Each end of a plotter's fixed drive belt comes round the edge of a foot and has to be held, and tensioned, on the foot's outer face.

Datum: that face, the guide rail's centre line and the table.

- Belt: GT2, 2 mm pitch, 6 mm wide, back 0.63 mm thick, standing on edge from 52 to 58 mm high, teeth toward the foot.
- Foot: two M3 threads, 5 mm either side of the centre, 45.5 mm high.
- A cover stands 5 mm off the face; its ledge is 58.6 mm high and closes the top.
- Pull along the face: 65 N.
- Adjustment: 2 mm each way.
- Make 50 a year, for indoor use.

Only 5 mm lies between foot and cover, so the belt goes in edgewise from above, into a slot shaped to its teeth. Eleven teeth share 65 N at 6 N each. The slot leaves 1.2 mm of wall toward the foot and 1.7 mm outside, in a block 22 mm long and 4.6 mm thick. Its top is drawn 0.2 mm under the cover's ledge, which keeps the belt in.

Below the slot the block thins to 2.8 mm, so the flanged screw heads clear the cover as well. The screws pass through slots that allow 2 mm each way. Against sliding, at a friction of 0.2, they need 65 / 0.2 / 2 = 163 N each, about 11 MPa under the flanges, which PLA carries. The belt pulls 9.5 mm above the screws and so turns the anchor as well, with 65 x 9.5 / 10 = 62 N up or down at each screw. Friction doesn't hold that too, and the anchor tips. The slots' 0.2 mm of play would let its end, 11 mm from the middle, rise 0.2 x 11 / 5 = 0.44 mm, so as drawn it strikes the cover's ledge first. The top must come down by 0.4 mm, level with the belt's edge at 58 mm: that leaves 0.6 mm under the ledge, which still keeps the belt in. The slots' edges then bear on the screws with 62 / (3 x 2.8) = 7 MPa, which PLA also carries.

The anchor is printed solid, standing with the slot up, so that every layer draws the tooth shape.

The model, in CadQuery:

```python
"""X belt anchor."""

import cadquery as cq

M3_CLEAR = 3.4
LEAD_IN = 0.4
BELT_PITCH, BELT_W, BELT_BACK, BELT_TOOTH, TOOTH_ROOT, TOOTH_TIP = 2, 6, 0.63, 0.75, 1.1, 0.6
X_BELT_Z = 55
ANCHOR_TEETH, ANCHOR_PLAY, KEEPER_PLAY = 11, 0.3, 0.2
X_ANCHOR_T, X_ANCHOR_FLANGE, X_ANCHOR_Z, X_ANCHOR_BELT = 4.6, 2.8, 41.5, 2.4
X_ANCHOR_SCREW_X, X_ANCHOR_SCREW_Z, TENSION = 5, 45.5, 2
X_KEEPER_Z = X_BELT_Z + BELT_W / 2 + LEAD_IN + KEEPER_PLAY
SIDES = (-1, 1)


def belt_comb(teeth, y, z, height):
    """A slot along x that takes a belt edgewise, its back's middle at y and its teeth toward -y."""
    plan = cq.Workplane("XY", origin=(0, 0, z))
    slot = plan.center(0, y).rect(teeth * BELT_PITCH, BELT_BACK + ANCHOR_PLAY).extrude(height)
    play = ANCHOR_PLAY / 2
    root, tip = TOOTH_ROOT / 2 + play, TOOTH_TIP / 2 + play
    y0 = y - BELT_BACK / 2
    y1 = y0 - BELT_TOOTH - play
    gaps = cq.Workplane("XY", origin=(0, 0, z))
    for k in range(teeth):
        x = (k - (teeth - 1) / 2) * BELT_PITCH
        gaps = gaps.polyline([(x - root, y0 + 0.1), (x - tip, y1), (x + tip, y1), (x + root, y0 + 0.1)]).close()
    return slot.union(gaps.extrude(height))


def comb_mouth(teeth, y, z):
    """The lead-in along a comb whose top is at z."""
    near, far = y - (BELT_BACK + ANCHOR_PLAY) / 2 - BELT_TOOTH, y + (BELT_BACK + ANCHOR_PLAY) / 2
    return (
        cq.Workplane("YZ")
        .polyline([(near, z - LEAD_IN), (far, z - LEAD_IN), (far + LEAD_IN, z), (near - LEAD_IN, z)])
        .close()
        .extrude(teeth * BELT_PITCH / 2, both=True)
    )


length, floor, top = ANCHOR_TEETH * BELT_PITCH, X_BELT_Z - BELT_W / 2, X_KEEPER_Z - KEEPER_PLAY
step = X_ANCHOR_T - X_ANCHOR_FLANGE

body = (
    cq.Workplane("YZ")
    .polyline([
        (0, X_ANCHOR_Z),
        (X_ANCHOR_FLANGE, X_ANCHOR_Z),
        (X_ANCHOR_FLANGE, floor - 1 - step),
        (X_ANCHOR_T, floor - 1),
        (X_ANCHOR_T, top),
        (0, top),
    ])
    .close()
    .extrude(length / 2, both=True)
)
screw_slots = (
    cq.Workplane("XZ")
    .pushPoints([(s * X_ANCHOR_SCREW_X, X_ANCHOR_SCREW_Z) for s in SIDES])
    .slot2D(2 * TENSION + M3_CLEAR, M3_CLEAR)
    .extrude(-X_ANCHOR_T)
)

result = (
    body
    .cut(belt_comb(ANCHOR_TEETH, X_ANCHOR_BELT, floor, top - floor))
    .cut(comb_mouth(ANCHOR_TEETH, X_ANCHOR_BELT, top))
    .cut(screw_slots)
)
```
